This plate joins a manipulator's elbow hub to the bracket hanging below it, and turns with both. Take the elbow's vertical axis as the datum. The hub's housing, 236 mm in diameter, stands on top with a 189.8 mm spigot 3.5 mm long. Its eight M16 threads lie on a 210 mm circle at 15, 50, 130, 165, 195, 230, 310 and 345°. The spindle and its nut reach 4.75 mm below the housing's foot.

Two bracket cheeks, 12 mm thick and 96 mm apart, are welded underneath along 0°. A 6 mm web joins them on the 180° side, right under the plate, with its inner face 116 mm from the axis. A brake caliper, 96 mm square with four M10 on a 72 mm square, stands at 172 mm radius and 245°. A 25 mm thick stop lug is welded on at 90°, from 185 to 295 mm radius. Air tubes pass down the middle. The load is 10.4 kNm, pulling down on the 0° side. Thirty a year.

The moment pulls the worst housing screw with about 18 kN, 21 mm from the nearest cheek. Only 44 mm of width is a full 24 mm thick there, between the spigot's recess and the rim, and it sees about 90 MPa, well within S355. So I start from 25 mm S355 and leave 1 mm to mill once the cheeks are welded, because the seams pull the plate out of flat.

A 270 mm disc holds the hub. Two ears grow from it, one 100 mm wide for the caliper and one 70 mm wide for the lug, which reaches 307 mm from the axis. That saves the weight of a full circle at the lug's radius.

A 190 mm recess centres the spigot. It is 7 mm deep below the milled seat, so the spindle's end clears its floor by 2.25 mm. The screws go up from below; at the given angles their 24 mm heads fall inside or outside the cheeks, at least 8 mm clear. The two at 165 and 195° clear the web by only 2.6 mm, so it is welded to the cheeks and not to this plate. A 60 mm centre hole passes the tubes.

Laser cutting gives the outline; seat and holes are machined after welding.

CAD program (CadQuery, mm):

```python
"""Elbow plate."""

from math import cos, radians, sin
import cadquery as cq

CLEAR = {3: 3.4, 4: 4.5, 5: 5.5, 6: 6.6, 8: 9, 10: 11, 12: 13.5, 16: 17.5, 20: 22, 24: 26}  # ISO 273 medium
FACING = 1  # left on a spindle's seat, or sunk for a housing, and milled after welding
WAY_D = 60
BIG = dict(body=236, spigot=190, recess=8,
           foot_pcd=210, foot_m=16, foot_angles=(15, 50, 130, 165, 195, 230, 310, 345))
HUB_PLATE_T = 25
MAIN_PAD_R = 172
ELBOW_CALIPER_AT = 245
BRAKE = dict(side=96, grid=72, m=10)  # spring-applied thruster with the face of ISO 21287, 80
STRIKER_AT = 90
STRIKER_EAR = 70
STRIKER = [(185, 0), (295, 0), (295, 166, 5), (238, 166, 5), (238, 110, 60), (185, 20, 10)]
ELBOW_PLATE_D = 270


def polar(r, angle):
    return r * cos(radians(angle)), r * sin(radians(angle))


def pitch_circle(d, angles):
    return [polar(d / 2, a) for a in angles]


def turning_plate(hub, blank, t, radius, angle, way):
    """The plate that a hub's housing and its caliper stand on."""
    return (
        blank.copyWorkplane(cq.Workplane("XY", origin=(0, 0, t)))
        .pushPoints([(0, 0)]).hole(hub["body"] + 2, FACING)
        .pushPoints([(0, 0)]).hole(hub["spigot"], hub["recess"])  # centres the housing and clears the locknut
        .pushPoints(pitch_circle(hub["foot_pcd"], hub["foot_angles"])).hole(CLEAR[hub["foot_m"]])
        .pushPoints([(0, 0)]).hole(way)
        .transformed(rotate=(0, 0, angle))
        .center(radius, 0)
        .rect(BRAKE["grid"], BRAKE["grid"], forConstruction=True)
        .vertices()
        .hole(CLEAR[BRAKE["m"]])
    )


def ear(reach, width, t, angle):
    return (
        cq.Workplane("XY")
        .box(reach, width, t, centered=(False, True, False))
        .edges("|Z")
        .fillet(10)
        .rotate((0, 0, 0), (0, 0, 1), angle)
    )


def caliper_ear(radius, t, angle):
    return ear(radius + BRAKE["side"] / 2 + 2, BRAKE["side"] + 4, t, angle)


blank = (
    cq.Workplane("XY")
    .circle(ELBOW_PLATE_D / 2)
    .extrude(HUB_PLATE_T)
    .union(caliper_ear(MAIN_PAD_R, HUB_PLATE_T, ELBOW_CALIPER_AT))
    .union(ear(STRIKER[1][0] + 12, STRIKER_EAR, HUB_PLATE_T, STRIKER_AT))
)

result = turning_plate(BIG, blank, HUB_PLATE_T, MAIN_PAD_R, ELBOW_CALIPER_AT, WAY_D)
```
